Users bolt a robot's moving bracket to this horn, which a servo's output shaft turns. Heights are from the shaft's end, upward positive.

- Shaft: standard 25-tooth spline, 5.9 mm across with a 5.4 mm root, from −3.4 to 0, with an M3 thread in its end. The horn rests on that end.
- Users pull it off by hand and turn it to another tooth. An M3 × 6 screw then holds it, set as the bracket goes on.
- Bracket: lies flat at height 1.0 and is held by four M3 screws, from outside, on a 14 mm circle. No nuts can be reached.
- Case below: a boss 13 mm across, with its top at −4.0.
- Load: 1.96 N m, with up to 39 N across the axis.
- It is in plain view and handled often. 50,000 a year.

With no room for nuts, the horn itself carries the M3 threads. The torque puts 1.96 N m / (4 × 7 mm) = 70 N on each screw, and the load across the axis adds up to 39 N / 4 = 10 N. For these 80 N a 2 mm disc with four turns of thread is enough. At 20 mm across, the disc leaves 1.5 mm of metal outside the holes.

A 9 mm hub reaches down over the spline and ends 0.6 mm above the case's boss. The disc's underside is 3 mm above that boss, which leaves room for screw ends.

The socket is broached with 0.01 mm of play on each face, so the horn slides by hand and re-indexes in steps of 14.4°. The spline teeth carry about 50 MPa, well within aluminium 6061-T6. Above the socket a 1 mm web with a 3.1 mm hole rests on the shaft's end and takes the centre screw. That screw's head stands above the disc, so the bracket needs a hole for it in the middle.

All but the socket and threads is round, so the horn is turned from bar. Hole mouths are chamfered.

CAD program (FreeCAD, mm):

```python
"""Driven horn. z = 0 is the hub's lower end, 3.4 below the shaft's end, and z runs upward."""

import math
import FreeCAD as App
import Part
from FreeCAD import Vector

M3 = 3
BREAK = 0.1  # small allowance, at the socket's ends and where cuts overlap
SPLINE_TEETH, SPLINE_D, SPLINE_ROOT, SPLINE_GROOVE_R = 25, 5.9, 5.4, 0.35  # standard 25T servo spline
SPLINE_L = 3.4
SOCKET_PILOT = 5.5
SPLINE_STEP = 360 / SPLINE_TEETH
SPLINE_PLAY = 0.01  # on each face of the socket: the horn goes on and off by hand
HORN_D, HORN_T, HORN_HUB_D, HORN_EDGE, HORN_PCD, HORN_HOLES = 20, 2, 9, 0.15, 14, 4  # M3 through the disc; each screw carries up to 80 N at stall
HORN_H = 4.4
HORN_BORE = 3.1
HORN_SINK_D = 3.3  # chamfer at the mouth of each hole
AXIS = [(0, 0)]


def polar(r, degrees):
    return r * math.cos(math.radians(degrees)), r * math.sin(math.radians(degrees))


HORN_HOLES_AT = [polar(HORN_PCD / 2, k * 360 / HORN_HOLES) for k in range(HORN_HOLES)]


def holes(places, z0, z1, d, angle=0):
    """Round cutters, d across at z0 and drafted toward z1."""
    height = abs(z1 - z0)
    way = Vector(0, 0, z1 - z0)
    if angle:
        end = d / 2 - height * math.tan(math.radians(angle))
        return [Part.makeCone(d / 2, end, height, Vector(x, y, z0), way) for x, y in places]
    return [Part.makeCylinder(d / 2, height, Vector(x, y, z0), way) for x, y in places]


def lead_ins(places, z, way, d, size):
    """Chamfers the mouths of holes, d across, that run up (1) or down (-1) from z."""
    return holes(places, z, z + way * (size + BREAK), d + 2 * size, 45)


def polygon(points):
    return Part.Face(Part.makePolygon(points + points[:1]))


def section(points):
    """The half section of a round piece, from (diameter, z) points."""
    return polygon([Vector(d / 2, 0, z) for d, z in points])


def spline_socket():
    """Corners of the horn's broached socket, a sliding fit on the flanks and tips of the spline."""
    inner, outer, groove = (SOCKET_PILOT - BREAK / 2) / 2, SPLINE_D / 2 + SPLINE_PLAY, SPLINE_ROOT / 2 + SPLINE_GROOVE_R
    flank = lambda r: SPLINE_STEP / 2 - math.degrees(math.acos((r * r + groove ** 2 - SPLINE_GROOVE_R ** 2) / (2 * r * groove)) - SPLINE_PLAY / r)
    radii = (inner, (2 * inner + outer) / 3, outer)
    tooth = [*[(r, -flank(r)) for r in radii], *[(r, flank(r)) for r in reversed(radii)]]
    return [Vector(*polar(r, (k + 0.5) * SPLINE_STEP + angle), 0) for k in range(SPLINE_TEETH) for r, angle in tooth]


HORN_OUTSIDE = [(HORN_HUB_D - 2 * HORN_EDGE, 0), (HORN_HUB_D, HORN_EDGE), (HORN_HUB_D, HORN_H - HORN_T), (HORN_D - 2 * HORN_EDGE, HORN_H - HORN_T),
                (HORN_D, HORN_H - HORN_T + HORN_EDGE), (HORN_D, HORN_H - HORN_EDGE), (HORN_D - 2 * HORN_EDGE, HORN_H)]
HORN_INSIDE = [(SPLINE_D + BREAK, 0), (SOCKET_PILOT, 0.25), (SOCKET_PILOT, SPLINE_L), (HORN_BORE, SPLINE_L)]
SOCKET_H = SPLINE_L - BREAK

profile = section([*HORN_OUTSIDE, (HORN_BORE, HORN_H), *reversed(HORN_INSIDE)])
horn = profile.revolve(Vector(0, 0, 0), Vector(0, 0, 1), 360)
horn = horn.cut(polygon(spline_socket()).extrude(Vector(0, 0, SOCKET_H)))
horn = horn.cut(lead_ins(AXIS, HORN_H, -1, HORN_BORE, (HORN_SINK_D - HORN_BORE) / 2))
horn = horn.cut(holes(HORN_HOLES_AT, 0, HORN_H, M3))
horn = horn.cut(lead_ins(HORN_HOLES_AT, HORN_H, -1, M3, (HORN_SINK_D - M3) / 2))

result = horn
Part.show(result)
```
